Each driven wheel of a small robot needs a coupling between gearmotor shaft and wheel rim.

Datum: the motor's mounting face; z outward.

- Shaft: 6 mm, ending at z = 15.5, with a flat from z = 3.5 on, 2.5 mm from the axis.
- A bracket and its screw heads fill the space up to z = 3.7 outside a radius of 9.9 mm. Inside that radius only the bracket is in the way, up to z = 2.
- The plastic rim seats at z = 16. It has a 10.3 mm centre hole and four 3.4 mm screw holes on a 20 mm circle, and is 12 mm thick there.
- Load: 29 N on the wheel, in the plane z = 16; torque 1.2 N m at peak, in both directions.
- The wheel must come off without removing the motor.
- Indoor use, near the floor.
- Yearly need: 20.

Space is short: 14 mm from the bracket to the rim's seat has to hold a shaft clamp and a bolting flange. Threads get only 4 to 4.5 mm of metal, so I choose free-cutting steel, turned from bar and blackened against rust.

The body is 15 mm in diameter and 9 mm long, starting at z = 3. It fits between the bracket's screw heads and carries the 27 mm flange past them. The flange is 4 mm thick, tapped through with four M3 threads on the 20 mm circle. M3 × 16 screws pass 12 mm of rim and fill the thread. Undoing them frees the wheel. A 10 mm stub, 2 mm high, centres the rim.

An M4 set screw at z = 8 bears on the flat. By ISO 4026 its tip is 2.5 mm across. The edge gives a lever of 1.25 mm, so without friction peak torque loads it with 1.2 / 0.00125 = 960 N.

The wheel's load bends the shaft by 29 × 16 = 464 N mm, about 22 MPa in 6 mm steel.

The part in build123d (millimetres):

```python
"""Wheel hub. Its z = 0 is the end next to the motor, 3 mm out from the motor's mounting face."""

import math
from build123d import *

LEAD = 0.5
SHAFT_D = 6
WHEEL_HUB_BODY = (15, 9)
WHEEL_HUB_FLANGE = (27, 4)
WHEEL_HUB_PILOT = (10, 2)
WHEEL_CIRCLE = 20
WHEEL_SET_Z = 5
UP = (Align.CENTER, Align.CENTER, Align.MIN)
CUT = Mode.SUBTRACT


def rod(d, low, high, mode=Mode.ADD):
    with Locations((0, 0, low)):
        Cylinder(d / 2, high - low, align=UP, mode=mode)


def bore(d, low, high):
    rod(d, low, high, CUT)


def polar(r, angle):
    return r * math.cos(math.radians(angle)), r * math.sin(math.radians(angle))


def half_section(points):
    """A sketch to revolve about Z, from (radius, z) corners."""
    with BuildSketch(Plane.XZ) as sketch:
        Polygon(*points, align=None)
    return sketch.sketch


def facing(origin, way):
    """A place whose +Z points that way."""
    return Plane(origin=origin, z_dir=way).location


def hub_screws(circle, start=0):
    return [polar(circle / 2, a) for a in range(start, 360, 90)]


WHEEL_HUB_FACE = WHEEL_HUB_BODY[1] + WHEEL_HUB_FLANGE[1]


def wheel_hub_outline():
    (body_d, body_l), flange_d, (pilot_d, pilot_h) = WHEEL_HUB_BODY, WHEEL_HUB_FLANGE[0], WHEEL_HUB_PILOT
    return [(body_d - 2 * LEAD, 0), (body_d, LEAD), (body_d, body_l), (flange_d, body_l), (flange_d, WHEEL_HUB_FACE), (pilot_d, WHEEL_HUB_FACE),
            (pilot_d, WHEEL_HUB_FACE + pilot_h - LEAD), (pilot_d - 2 * LEAD, WHEEL_HUB_FACE + pilot_h)]


outline = wheel_hub_outline()
with BuildPart() as hub:
    revolve(half_section([(SHAFT_D / 2, LEAD), (SHAFT_D / 2 + LEAD, 0), *[(d / 2, z) for d, z in outline], (SHAFT_D / 2, outline[-1][1])]), Axis.Z)
    with Locations(facing((0, 0, WHEEL_SET_Z), (0, -1, 0))):
        bore(4, 0, WHEEL_HUB_BODY[0])
    with Locations(*hub_screws(WHEEL_CIRCLE, 45)):
        bore(3, WHEEL_HUB_BODY[1], WHEEL_HUB_FACE)

result = hub.part
```
